A quadcopter's power electronics lie in a flat bay between two plates, 35 mm apart. This part closes the bay at the nose against dust and showers.

Datum: centre of the craft on the lower plate's top face, x forward.

- The plates end at x = 133 and y = ±133, apart from a tip at each fork.
- Round posts of 5 mm join them at (124, ±74).
- An arm fork stands at each front corner. Its rear face is 156 mm from the centre, on the line at 45°.
- Motor leads, a braided bundle of about 7.6 mm, leave each fork inward through a 19 mm hole in its 3 mm rear wall, 17.5 mm above the lower plate, and mustn't chafe.
- The next fittings along the sides are round eyes of 9 mm at (72, ±125).
- It carries no load but sees constant vibration.
- 60 a year.

Nothing loads this part, so it can be a thin band that the plates hold. I print it in PA12: it is 258 mm wide, and 60 a year don't pay for a mould of that size.

The wall is 1.5 mm thick. It runs across the nose, turns by 45° behind each fork and ends in a short return at x = 78, which is 1.5 mm from the eyes. The slanted walls stay about 1.8 mm behind the forks.

It is 34.6 mm high, 0.4 mm less than the bay. A print is only true to about 0.3 mm: at the full 35 mm, a tall one would hold the plates off their posts, and a short one would rattle. At 34.6 mm the print leaves 0.1 to 0.7 mm; a bead of soft neutral-cure silicone sealant along both edges fills the gap and holds the band still. The common acetic kind would corrode the electronics. Two bosses with 5.4 mm bores slip over the 5 mm posts and locate it without screws of its own.

Each slanted wall has a 23 mm opening opposite the fork's 19 mm hole. Left bare, both holes would stand open round the leads to dust and showers, and the fork's metal edge could chafe them. So I fit a slit rubber bush with an 8 mm bore on each side, put round the leads and pushed in from the bay: 19.5 mm across for 3 mm in the fork, then 23.5 mm across for 5 mm through the fairing's wall. Each step is 0.5 mm over its hole, which grips the bush and closes its slit. The fairing's opening is 2 mm wider all round than the fork's, so the bush's shoulder stops against the fork.

The part in build123d (millimetres):

```python
"""Nose fairing."""

from functools import cache
from build123d import *

CUT = Mode.SUBTRACT
BAY_H = 35
SEAL_GAP = 0.4  # more than the print's error; filled with sealant
NOSE_POST = (124, 74)
POST_BORE = 5.4
POST_BOSS = 9
ARM_ANGLES = (-45, 45, 135, 225)
PIVOT_R = 194
FORK_X = (-38, 11)
WIRE_H = 17.5
WIRE_BORE = 19


def corners(x, y):
    return [(i * x, j * y) for i, j in ((1, -1), (1, 1), (-1, 1), (-1, -1))]


def facing(point, way):
    """A place whose z axis points that way."""
    return Location(Plane(point, z_dir=way))


def rod(d, z0, z1, mode=Mode.ADD):
    with Locations((0, 0, (z0 + z1) / 2)):
        Cylinder(d / 2, abs(z1 - z0), mode=mode)


@cache
def make_nose_fairing():
    """Closes the bay at the nose, and runs on behind both front forks."""
    outside, inside = [(130, 88), (89, 129), (78, 129)], [(78, 127.5), (88.4, 127.5), (128.5, 87.4)]
    with BuildPart() as fairing:
        with BuildSketch():
            Polygon(*outside, *inside, *[(x, -y) for x, y in (outside + inside)[::-1]], align=None)
            with Locations(corners(*NOSE_POST)[:2]):
                Circle(POST_BOSS / 2)
                Rectangle(5, POST_BOSS, align=(Align.MIN, Align.CENTER))
                Circle(POST_BORE / 2, mode=CUT)
        extrude(amount=BAY_H - SEAL_GAP)
        with Locations([Rot(0, 0, a) * facing((PIVOT_R + FORK_X[0], 0, WIRE_H), (-1, 0, 0)) for a in ARM_ANGLES[:2]]):
            rod(WIRE_BORE + 4, 0, 6, CUT)  # arm leads, in a rubber bush
    return fairing.part


result = make_nose_fairing()
```
